Three lead-acid batteries of 32 kg each ride low in an electric crawler, and this piece carries them. With x from the frame's front end and y from the centre line, their footprint covers x = -22 to 498 and y = -164 to 195. Below lie three cross tubes, 50 mm wide, at x = 80, 305 and 485, each ready for M6 screws at y = ±150. Frame posts leave 430 mm of width. A rubber mat and packer inside will position the batteries. Bumps triple the weight to about 2.8 kN, and rain and some acid must be expected. The shop makes 200 a year and can tumble the edges of pieces up to 300 mm only.

The cross tubes carry the weight, so this piece only has to spread it and keep the batteries in. A folded pan of 2 mm sheet is enough: each battery's middle lies over a tube or between two, so the floor sees little bending.

I make it 550 x 410 mm outside. That holds the footprint with room for a rubber packer round it and leaves 10 mm to the posts on each side. The walls are 36 mm high and stiffen the floor.

Galvanised sheet is protected before it is cut, and the pan is bolted on, so a corroded one can be replaced. It is laser cut with six 6.6 mm holes over the tubes and folded with a 2 mm inside radius. The corners keep a 0.3 mm gap and need no welding, which would burn off the zinc. It is too long to tumble, so the mill breaks the rim and the corner edges by 0.4 mm.

The part in build123d (millimetres):

```python
"""Battery tray. The origin lies under the middle of its floor, at x = 237 and y = 0 of the frame; Z points up."""

import math
from build123d import *

SIDES = (-1, 1)
EDGE_BREAK = 0.4  # on the cut edges of plates and pans that are too large to tumble
BEARER_HOLE_Y = 150
TRAY_BEARER_XS = (80, 305, 485)
TRAY = (550, 410, 36)
TRAY_X = 237
SHEET_T, SHEET_R, CORNER_GAP = 2, 2, 0.3  # thickness, inside bend radius, gap between the walls at a corner
CLEAR = {3: 3.4, 4: 4.5, 5: 5.5, 6: 6.6, 8: 9, 10: 11}  # clearance holes
UP = (Align.CENTER, Align.CENTER, Align.MIN)


def channel(width, depth, t, r, lip=0):
    """Section of a bent U with its web on the X axis; lips turn inward."""
    height = depth if lip else 2 * depth
    with BuildSketch() as section:
        with Locations((0, height / 2)):
            RectangleRounded(width, height, r + t)
            RectangleRounded(width - 2 * t, height - 2 * t, r, mode=Mode.SUBTRACT)
        with Locations((0, depth - t if lip else depth)):
            Rectangle(width - 2 * lip, height, align=(Align.CENTER, Align.MIN), mode=Mode.SUBTRACT)
    return section.sketch


def pan(size, lip=0):
    """Folded pan with relieved corners; the walls at the ends of X may have lips."""
    length, width, depth = size
    bend, short = SHEET_R + SHEET_T, 2 * (SHEET_T + CORNER_GAP)
    with BuildPart() as part:
        extrude(Plane.XZ * channel(length, depth, SHEET_T, SHEET_R, lip), amount=width / 2 - bend, both=True)
        extrude(Plane.YZ * channel(width, depth, SHEET_T, SHEET_R), amount=length / 2 - bend, both=True)
        with Locations((0, 0, bend + 1)):  # above the bends the walls reach into the corners
            with GridLocations(0, width - SHEET_T, 1, 2):
                Box(length - short, SHEET_T, depth - bend - 1, align=UP)
            with GridLocations(length - SHEET_T, 0, 2, 1):
                Box(SHEET_T, width - short, depth - (bend + 1) * (2 if lip else 1), align=UP)
    return part.part


TRAY_HOLES = [(x - TRAY_X, s * BEARER_HOLE_Y) for x in TRAY_BEARER_XS for s in SIDES]
size = TRAY
holes = TRAY_HOLES

with BuildPart() as part:
    add(pan(size))
    rim = part.edges().group_by(Axis.Z)[-1].filter_by(lambda e: e.length > 2 * SHEET_T)
    ends = [e for e in part.edges().filter_by(Axis.Z).group_by(SortBy.LENGTH)[-1]
            if any(math.isclose(2 * abs(at), side) for at, side in zip(e.center(), size[:2]))]  # the walls' outer corners
    chamfer([*rim, *ends], EDGE_BREAK)
    with Locations(*holes):
        Hole(CLEAR[6] / 2)

result = part.part
```
